When an angler starts to wind after a cast, this pawl must use the first movement of the handle to lift a latched slider, on which it swings, by at least 1.1 mm against about 15 N. Its pivot is 3 mm thick with 1.15 mm of height for the pawl; from the pivot (rearward, up), with the slider down, a ratchet wheel with 12 hooked teeth, 12 mm in tip radius, 9.9 at the roots and 1.2 mm thick, has its centre at −7.9, −16.8, and a fixed 2.5 mm post stands at 7.3, −3.4. With the slider 7 mm higher the pawl must be clear of the wheel, and if it comes down on a tooth it must swing aside; a light spring of 0.2 mm wire pulls it to its middle position from a peg at 18.9, 0, and 40,000 are wanted a year.

The pawl is a flat two-armed lever, so it is stamped, from 1 mm spring-hard stainless 301 that resists wear by the teeth.

One arm is a finger that points down, 9.5 mm long before its tip is rounded to 0.2 mm. With the slider down it reaches about 1 mm inside the teeth's circle; with the slider up it is more than 4 mm clear. Its front is cut away at 25 degrees toward the tip.

The other arm points rearward and is 3.6 mm wide, so its edge waits 0.35 mm above the post. A tooth that swings the finger forward presses this tail on the post, 7.3 mm from the pivot, and the pivot rises with the slider.

The 3.15 mm bore and the 0.15 mm of height to spare keep it free. A 1.2 mm hole, 8.8 mm out on the tail, takes the spring. As hole, pivot and peg lie in line, the spring centres the finger from either side.

The model, in FreeCAD:

```python
"""Trip pawl."""

from math import hypot, radians, tan

import FreeCAD as App
import Part
from FreeCAD import Vector

TRIP_PIVOT = 3
FINGER_L = 9.5
FINGER_W = 4.6
FINGER_ANGLE = 25
TRIP_TAIL = 8.8
TRIP_W = 3.6
TRIP_T = 1
TRIP_PLAY = 0.15

half, hub = FINGER_W / 2, TRIP_PIVOT / 2 + 1.3
up = Vector(0, 0, TRIP_T)


def upright_edges(shape):
    return [e for e in shape.Edges if abs(e.BoundBox.ZLength - TRIP_T) < 0.001]


finger = Part.Face(Part.makePolygon([
    Vector(0, -FINGER_L, 0),
    Vector(half, 0, 0),
    Vector(-half, 0, 0),
    Vector(-half, half / tan(radians(FINGER_ANGLE)) - FINGER_L, 0),
    Vector(0, -FINGER_L, 0),
])).extrude(up)
tip = min(upright_edges(finger), key=lambda e: e.CenterOfMass.y)
finger = finger.makeFillet(0.2, [tip])

r = TRIP_W / 2
tail = Part.Face(Part.Wire([
    Part.LineSegment(Vector(0, -r, 0), Vector(TRIP_TAIL, -r, 0)).toShape(),
    Part.Arc(Vector(TRIP_TAIL, -r, 0), Vector(TRIP_TAIL + r, 0, 0), Vector(TRIP_TAIL, r, 0)).toShape(),
    Part.LineSegment(Vector(TRIP_TAIL, r, 0), Vector(0, r, 0)).toShape(),
    Part.Arc(Vector(0, r, 0), Vector(-r, 0, 0), Vector(0, -r, 0)).toShape(),
])).extrude(up)

pawl = finger.fuse(tail).removeSplitter()
corner = Vector(half, -TRIP_W / 2, TRIP_T / 2)
inner = min(upright_edges(pawl), key=lambda e: e.CenterOfMass.distanceToPoint(corner))
pawl = pawl.makeFillet(1, [inner])

pawl = pawl.fuse(Part.makeCylinder(hub, TRIP_T)).removeSplitter()
pawl = pawl.makeFillet(1, [
    e for e in upright_edges(pawl)
    if abs(hypot(e.CenterOfMass.x, e.CenterOfMass.y) - hub) < 0.001
])

pivot_hole = Part.makeCylinder((TRIP_PIVOT + TRIP_PLAY) / 2, TRIP_T + 2, Vector(0, 0, -1))
tail_hole = Part.makeCylinder(0.6, TRIP_T + 2, Vector(TRIP_TAIL, 0, -1))

result = pawl.cut(pivot_hole).cut(tail_hole)
Part.show(result)
```
